- Job: end stop for the base axis of a ceiling-hung robot arm. A dog on the turning shoulder pushes it along a curved slot until the slot ends, which gives the axis a full circle.
- Datum: z = 0 is the upper face of the slotted plate; z points down, away from the ceiling.
- Plate: 12 mm thick (z 0 to 12), slot 30.6 mm wide on a 270 mm radius, 14° of travel each way.
- Groove above the plate: 54 mm wide, 12.5 mm deep. The part must not fall out of the slot.
- It carries a rubber sleeve, bore 30, outside 46, from z = 14 to 54. The sleeve is glued on, as nothing else keeps it from sliding down.
- The dog strikes the rubber between z = 24 and 46.
- Load: stalled axis drive, 4,900 N m.
- 400 a year.

The drive's 4,900 N m at 270 mm radius is about 18 kN, sideways on the rubber. A plain post with a head takes it, turned in one piece from C45 bar and blackened.

The post is 30 mm across: it fills the sleeve's bore and slides in the slot with 0.6 mm of play. The load acts at z = 35 and the plate supports the post around z = 6, so the bending moment is 18.1 kN × 29 mm = 525 N m. On a 30 mm section that is about 200 MPa, under C45's yield of roughly 300.

The head is 44 mm across and 12 thick. It overlaps the slot by 6.7 mm on each side, so the post hangs safely and can't tip out, and it keeps 0.5 mm of height to slide in the groove. Its edges are chamfered by 1 mm. The post is 90 mm long below the head, with a 2 mm chamfer at its end.

The model, in OpenSCAD:

```openscad
// J1 stopper.

$fn = 96;

STOPPER_D = 30;
STOPPER_TOP = 262;
STOPPER_FOOT_D = 44;
STOPPER_FOOT_T = 12;
GUIDE_SEAT = 172;

STOPPER_HIGH = STOPPER_TOP - GUIDE_SEAT;
J1_STOPPER = [
    [0, -STOPPER_FOOT_T],
    [STOPPER_FOOT_D / 2 - 1, -STOPPER_FOOT_T],
    [STOPPER_FOOT_D / 2, 1 - STOPPER_FOOT_T],
    [STOPPER_FOOT_D / 2, -1],
    [STOPPER_FOOT_D / 2 - 1, 0],
    [STOPPER_D / 2, 0],
    [STOPPER_D / 2, STOPPER_HIGH - 2],
    [STOPPER_D / 2 - 2, STOPPER_HIGH],
    [0, STOPPER_HIGH]
];

rotate_extrude()
    polygon(J1_STOPPER);
```
